- End stop on a robot's vertical shaft; one near each end, 2,000 a year.
- Shaft: 25 mm, hardened, with grooves along it. The stop must go on from the end and stay where it is set.
- On its inner side lie rubber bumpers, 38 mm across, which meet a nut at the end of the stroke.
- Against its outer side sits a circlip in the shaft.
- Worst case: 11.4 kg falls 200 mm, 22 J, onto the bumpers.
- The upper stop passes through a neck of 45 mm bore while the shaft turns.
- It works inside a closed bellows, where loose particles are unwelcome.

A set screw's point gets little hold on a hardened shaft, so the collar clamps. It is a ring of 25 mm bore, 42 mm across and 12 mm long, slit on one side by 1.5 mm and drawn together by one M4 screw across the slit. The circlip behind takes the blow of a falling shaft; the clamp keeps the collar from rattling.

Outside, 42 mm supports the whole 38 mm bumper and leaves over 1 mm to the neck, even at the screw's head. That leaves little room for the screw: its axis lies 16.3 mm from the centre, with 1.8 mm of metal between thread and bore. This is why I choose 7075-T6 over a softer alloy.

The head sits in a milled pocket 7.6 mm wide. The ring is turned from bar, then slit, drilled and tapped. Edges have 0.5 mm chamfers, which help it onto the shaft.

The part in build123d (millimetres):

```python
"""Stroke collar."""

import math
from collections import namedtuple
from build123d import *

EDGE = 0.5  # lead-in chamfers and broken edges
PITCH = {3: 0.5, 4: 0.7, 5: 0.8, 6: 1, 8: 1.25}
CLEAR = {3: 3.4, 4: 4.5, 5: 5.5, 6: 6.6, 8: 9}
Holes = namedtuple("Holes", "way level at d depth kind through", defaults=("drill", False))  # kind: drill, flat, sink, ream or tap
SHAFT_D = 25
STOP_D = 42
STOP_T = 12
STOP_SLIT = 1.5
STOP_SCREW_X = 16.3
STOP_SEAT_Y = 4
DOWN = (Align.CENTER, Align.CENTER, Align.MAX)
CUT = Mode.SUBTRACT
WAYS = {"+Z": (0, 0, 1), "-Z": (0, 0, -1), "+X": (1, 0, 0), "-X": (-1, 0, 0), "+Y": (0, 1, 0), "-Y": (0, -1, 0)}


def mouths(holes):
    """Where the holes begin."""
    k = "XYZ".index(holes.way[1])
    return [(*p[:k], holes.level, *p[k:]) for p in holes.at]


def seats(holes, lift=0):
    """A place at each hole, looking out of it, lift above its mouth."""
    return [Plane(p, z_dir=WAYS[holes.way]).offset(lift).location for p in mouths(holes)]


def drill(*patterns):
    """Cuts holes. A blind thread has its core hole three pitches deeper."""
    for holes in patterns:
        with Locations(*seats(holes)):
            if holes.kind == "sink":
                Cone(holes.d / 2 - holes.depth, holes.d / 2, holes.depth, align=DOWN, mode=CUT)
                continue
            Cylinder(holes.d / 2, holes.depth, align=DOWN, mode=CUT)
            if holes.kind == "tap" and not holes.through:
                Cylinder((holes.d - PITCH[holes.d]) / 2, holes.depth + 3 * PITCH[holes.d], align=DOWN, mode=CUT)


def chamfered(outline):
    """An outline whose corners (r, z, c) are broken by c."""
    points = []
    for before, corner, after in zip([outline[-1], *outline], outline, [*outline[1:], outline[0]]):
        for other in (before, after) if len(corner) == 3 else ():
            step = corner[2] / math.dist(corner[:2], other[:2])
            points.append(tuple(a + (b - a) * step for a, b in zip(corner[:2], other[:2])))
        points += [corner] * (len(corner) == 2)
    return points


def turned(outline, mode=Mode.ADD, x=0):
    """Revolves a closed outline (r, z) about the upright at x."""
    with BuildSketch(Plane.XZ) as section:
        Polygon(*[(x + r, z) for r, z in chamfered(outline)], align=None)
    revolve(section.sketch, Axis((x, 0, 0), (0, 0, 1)), mode=mode)


STOP_OUTLINE = [(SHAFT_D / 2, 0, EDGE), (STOP_D / 2, 0, EDGE), (STOP_D / 2, STOP_T, EDGE), (SHAFT_D / 2, STOP_T, EDGE)]
STOP_TAP = Holes("+Y", -STOP_SLIT / 2, [(STOP_SCREW_X, STOP_T / 2)], 4, STOP_D / 2, "tap", True)
STOP_HOLE = Holes("+Y", STOP_SEAT_Y, STOP_TAP.at, CLEAR[4], STOP_SEAT_Y)
STOP_POCKET = 7.6

with BuildPart() as collar:
    turned(STOP_OUTLINE)
    Box(STOP_D, STOP_SLIT, STOP_T, align=(Align.MIN, Align.CENTER, Align.MIN), mode=CUT)
    with BuildSketch(Plane.XZ.offset(-STOP_SEAT_Y)):  # room for the screw's head
        SlotCenterPoint((STOP_D / 2, STOP_T / 2), STOP_TAP.at[0], STOP_POCKET)
    extrude(amount=-STOP_D / 2, mode=CUT)
    drill(STOP_HOLE, STOP_TAP)

result = collar.part
```
